A robot car's wheel has a hexagonal socket, and its gear motor has a round shaft with a flat. This part connects them and must come off when the motor is changed.

Measured outward from the gearbox's front face:
- Boss, 12 mm across, ends at 6.
- Shaft, 6 mm across, ends at 21 with a 0.4 mm chamfer. Its flat, 5.5 mm over, runs from 9 to the tip.
- Socket, 12.2 mm across flats, from 16 to 27.
- Wheel seats against this part's end at 27.5. An M3 screw on the axis reaches 4 mm into it.
- Free space of 14 mm radius round the shaft between 6.5 and 16.

It passes 0.7 N m at stall in both directions, and a wheel load of 16 N. Use is indoors; 4,000 are needed a year.

The socket asks for a hexagon, so I start from 12 mm hexagon bar and leave its flats as they are, with 0.1 mm of play on each side. C360 brass cuts and taps quickly. The piece is 20 mm long and stops 1.5 mm short of the boss.

From the inner end it is reamed to 6 H7 for 13.2 mm. The 5.8 mm drill runs a little deeper, so the shaft's chamfered tip has room. Where the drill's cone meets the M3 hole, about 5.4 mm of length is left for the thread, more than the screw's 4 mm.

Two M3 set screws go in 5.5 mm from the inner end, 120° apart, each through a flat of the hexagon. One bears on the shaft's flat and carries the torque; the other steadies the shaft. They lie clear of the socket, so they may stand slightly proud. Chamfered ends help the wheel on.

CAD program (CadQuery, mm):

```python
"""Coupler: z runs outward from its inner end, which lies 7.5 mm from the gearbox's front face."""

from math import cos, radians, sin, tan
import cadquery as cq

M3 = 3
SHAFT_D = 6
COUPLER_AF = 12
COUPLER_L = 20
REAM_L, PILOT_D, PILOT_L, DRILL_POINT = 13.2, 5.8, 13.8, 118  # the shaft's chamfer stops where the reaming ends
COUPLER_CHAMFER, MOUTH_CHAMFER = 1.2, 0.3
SET_SCREW_Z = 5.5
SET_SCREW_ANGLES = (90, 210)


def polar(radius, angle):
    return cq.Vector(radius * cos(radians(angle)), radius * sin(radians(angle)), 0)


corner = COUPLER_AF / 2 / cos(radians(30)) + 0.1
point = PILOT_L + (PILOT_D - M3) / 2 / tan(radians(DRILL_POINT / 2))
coupler = (
    cq.Workplane("XZ")
    .polyline([
        (SHAFT_D / 2 + MOUTH_CHAMFER, 0), (corner - COUPLER_CHAMFER, 0), (corner, COUPLER_CHAMFER),
        (corner, COUPLER_L - COUPLER_CHAMFER), (corner - COUPLER_CHAMFER, COUPLER_L), (M3 / 2, COUPLER_L), (M3 / 2, point),
        (PILOT_D / 2, PILOT_L), (PILOT_D / 2, REAM_L), (SHAFT_D / 2, REAM_L), (SHAFT_D / 2, MOUTH_CHAMFER),
    ])  # 6 H7 for the motor's D shaft
    .close()
    .revolve(360, (0, 0), (0, 1))
)
hexagon = cq.Workplane("XY").polygon(6, COUPLER_AF / cos(radians(30))).extrude(COUPLER_L)
coupler = coupler.intersect(hexagon)
for angle in SET_SCREW_ANGLES:
    plane = cq.Plane(origin=(0, 0, SET_SCREW_Z), xDir=(0, 0, 1), normal=polar(1, angle))
    coupler = coupler.cut(cq.Workplane(plane).circle(M3 / 2).extrude(COUPLER_AF))

result = coupler
```
